Please design the replaceable cathode of a Penning vacuum gauge. It takes the ion bombardment in place of the chamber's wide walls, and screens the port while letting gas in.

Depths are from the port's seal face. The bore is 25 mm down to 14.5 mm, where a cone starts that narrows to 21 mm at 16.5 mm. A window, 22.6 x 14 mm with 2.3 mm corners, cuts through the cone. It leads to an earthed tube, 26 x 14 mm inside, from 22 mm on. The anode ring is centred at 33.5 mm, 21.6 mm across and 5 mm wide, with its axis across the 14 mm. Stay short of 50 mm depth, since an ignition point beyond needs bare wall.

A technician changes the part through the port with tweezers. It must touch the tube electrically and stay put in any position, under its own weight. High vacuum, 200 °C bake, no polymers. We build 3,000 gauges a year.

A U of sheet covers most of both wide walls and can hold itself by springing. Titanium sputters slowly and is not magnetic. The 0.8 mm sheet is laser-cut and bent to an inner radius of 1.6 mm, two thicknesses.

- **Arms:** 18 mm wide, they fit the flat part of the window, which leaves 4 mm of wall bare on each side. They end past the ring, near 49 mm.
- **Hold:** each arm is splayed by 0.225 mm and presses with at most 0.225 × 3EI/L³ = 2.1 N. The part weighs about 5 g. Between the holes 11.1 mm of base remains, and bending gives 2.1 × 30 / (11.1 × 0.8² / 6) = 53 MPa, against a yield of 275 MPa. But 0.225 mm at the knee is only 0.4° of bend, and bends commonly vary by 0.5°, or 0.26 mm there, so an arm straight from the tool can miss the wall. The knees are therefore set to 14.3 to 14.6 mm across after bending, and checked with a gauge. The model has the middle of this range. At 14.3 mm the force is 1.4 N, still far above the part's weight of 0.05 N. At 14.6 mm the force and stress rise to 2.8 N and 71 MPa, which the sheet still bears.
- **Entry:** the tips turn in by 15° to 11.8 mm across, so they find the 14 mm window.
- **Stop:** two ears, 24.6 mm across, pass the bore and land on the cone.
- **Gas:** three 4.5 mm holes admit it. Tweezers can grip there.

The part in CadQuery (millimetres):

```python
"""Cathode. Its arms are splayed, so that they spring against the chamber tube; their tips turn in to find the window.

z runs into the gauge from the base's outer face, which sits 13.9 mm below the port's seal face.
"""

from math import atan2, cos, radians, sin
import cadquery as cq

TUBE_H = 18
TUBE_WALL = 2
CATHODE_T, CATHODE_W, CATHODE_L, CATHODE_R, EAR_W, EAR_D = 0.8, 18, 30, 1.6, 8, 24.6
GAS_HOLE, GAS_GRID, SPLAY, BASE_PLAY = 4.5, (7.5, 1, 3, 1), 0.225, 0.2
TOE_L, TOE_IN = 5, 15  # the cathode's tips turn in by so many degrees
GAP = TUBE_H - 2 * TUBE_WALL
KNEE_Y = (GAP - CATHODE_T) / 2 + SPLAY  # after bending, the knees are set to 14.3 to 14.6 across, and gauged
CATHODE_ARM = [(KNEE_Y - SPLAY - BASE_PLAY, CATHODE_T / 2), (KNEE_Y, CATHODE_L),
               (KNEE_Y - TOE_L * sin(radians(TOE_IN)), CATHODE_L + TOE_L * cos(radians(TOE_IN)))]


def arm_side(offset):
    """The corners of the arm's outline, at an offset outwards from its middle line."""
    lean = atan2(SPLAY + BASE_PLAY, CATHODE_L - CATHODE_T / 2)
    toe = radians(TOE_IN)
    # outward normals of the base, the leg and the toe; the toe's end is square
    normals = [(0, -1), (cos(lean), -sin(lean)), (cos(toe), sin(toe)), (cos(toe), sin(toe))]
    corners = []
    for (y, z), (ay, az), (by, bz) in zip(CATHODE_ARM, normals, normals[1:]):
        k = offset / (1 + ay * by + az * bz)
        corners.append((y + k * (ay + by), z + k * (az + bz)))
    return corners


def cathode_base():
    """The cathode's strip, with the ears that stop it in the flange, and the gas holes."""
    return (
        cq.Workplane("XY")
        .circle(EAR_D / 2)
        .rarray(*GAS_GRID)
        .circle(GAS_HOLE / 2)
        .extrude(CATHODE_T)
        .intersect(cq.Workplane("XY").box(EAR_D + 1, EAR_W, 4 * CATHODE_T))
    )


outer, inner = arm_side(CATHODE_T / 2), arm_side(-CATHODE_T / 2)
arm = (
    cq.Workplane("YZ")
    .polyline([(EAR_W / 2, 0), *outer, *reversed(inner), (EAR_W / 2, CATHODE_T)])
    .close()
    .extrude(CATHODE_W / 2, both=True)
)
# both bends of the arm, inside and outside
for side, radius in ((inner, CATHODE_R), (outer, CATHODE_R + CATHODE_T)):
    for y, z in side[:2]:
        arm = arm.edges(cq.selectors.NearestToPointSelector((0, y, z))).fillet(radius)

cathode = cathode_base().union(arm).union(arm.mirror("XZ"))

result = cathode
```
